- Datum: measuring plane z 0; beam centre x 0. The point faces −x.
- Job: carries a hard cutting tip under a height gauge's jaw, for measuring and scribing.
- Jaw: flat underside at z 13, 10 mm wide, outer end at x −73.5. M2.5 threads 5.5 mm deep at x −64 and −51.5, for 10 mm cap screws with heads 4.5 across and 2.5 high.
- Tip: 10.5 long, 2.5 thick, 9 wide, top bevelled at 27°, point at x −103. Nothing but the tip may reach z 0.
- Indicator stem: 6 mm across, 11.5 long, with an M4 spigot 6 mm long, on the end facing the beam.
- Base: nose at x −21, up to z 32 at zero. With the scriber swung half round on the outer screw, the point must clear it.
- Load: 10 N at the point. 3,000 a year.

The tip must lie in the measuring plane while the screw heads stay above it, so the shank is cranked. Its underside is at z 4.5 below the jaw and comes down to 0.8 behind the tip. Only the tip can touch the plate.

Investment casting in C45 forms the crank, the 27° nose and the tip's seat together. The top is hardened and ground, because it sets the measuring height. The tip is brazed on over a 4.5 mm lap, against a shoulder.

Screw seats at z 7.5 leave 5.5 mm under the heads and 4.5 mm of screw in the jaw. The heads are sunk 0.5 mm.

The tail ends at x −36.5, so the stem stops 4 mm short of the base. The outer screw is 39 mm from the point. Swung round, the point comes to x −25, again 4 mm clear.

The model, in CadQuery:

```python
"""Scriber."""

from math import radians, tan
import cadquery as cq

M2, M2_5, M3, M4 = 2, 2.5, 3, 4
PITCH = {M2: 0.4, M2_5: 0.45, M3: 0.5, M4: 0.7}  # ISO 261 coarse
CLEARANCE = {M2: 2.4, M2_5: 2.9, M4: 4.5}  # ISO 273 medium
DRILL_POINT = 140
SCRIBER_W, SCRIBER_H, SHANK_Z = 9, 13, 4.5
POINT_X, POINT_ANGLE, SCRIBER_TAIL = -103, 27, -36.5
CRANK_X, CRANK_Z, CRANK_R, CHIN_Z = -76, 2.2, 2, 0.8
TIP_L, TIP_T, TIP_LAP = 10.5, 2.5, 4.5  # carbide
SCRIBER_HOLES, SCRIBER_BORE, SCRIBER_SEAT = (-64, -51.5), 5, 7.5
STEM_TAP = 7.5
STEM_Z = (SHANK_Z + SCRIBER_H) / 2


def drilled_depth(depth, pitch):
    return depth + 2 * pitch


def blind_thread(d, depth, pitch):
    """A tapped hole down from z = 0, with its core hole and drill point."""
    core, floor = (d - pitch) / 2, -drilled_depth(depth, pitch)
    return (
        cq.Workplane("XZ")
        .polyline([(0, floor - core / tan(radians(DRILL_POINT / 2))), (core, floor), (core, -depth),
                   (d / 2, -depth), (d / 2, 0), (0, 0)])
        .close()
        .revolve(360, (0, 0, 0), (0, 1, 0))
    )


def on_point(z):
    """Where the scriber's bevel reaches height z."""
    return POINT_X + z / tan(radians(POINT_ANGLE)), z


seat, nose = POINT_X + TIP_L, POINT_X + TIP_L - TIP_LAP

scriber = (
    cq.Workplane("XZ")
    .moveTo(SCRIBER_TAIL, SHANK_Z)
    .lineTo(SCRIBER_TAIL, SCRIBER_H)
    .lineTo(*on_point(SCRIBER_H))
    .lineTo(nose, (nose - POINT_X) * tan(radians(POINT_ANGLE)))
    .lineTo(nose, TIP_T)
    .lineTo(seat, TIP_T)
    .lineTo(seat, CHIN_Z)
    .lineTo(CRANK_X, CRANK_Z)
    .lineTo(CRANK_X, SHANK_Z - CRANK_R)
    .tangentArcPoint((CRANK_R, CRANK_R))
    .close()
    .extrude(SCRIBER_W / 2, both=True)
)

# screw holes, counterbored from the underside of the shank
underside = cq.Workplane(cq.Plane(origin=(0, 0, SHANK_Z), xDir=(1, 0, 0), normal=(0, 0, -1)))
scriber = (
    scriber.copyWorkplane(underside)
    .pushPoints([(x, 0) for x in SCRIBER_HOLES])
    .cboreHole(CLEARANCE[M2_5], SCRIBER_BORE, SCRIBER_SEAT - SHANK_Z)
)

# stem thread in the tail
scriber = scriber.cut(
    blind_thread(M4, STEM_TAP, PITCH[M4])
    .rotate((0, 0, 0), (0, 1, 0), 90)
    .translate((SCRIBER_TAIL, 0, STEM_Z))
)

result = scriber
```
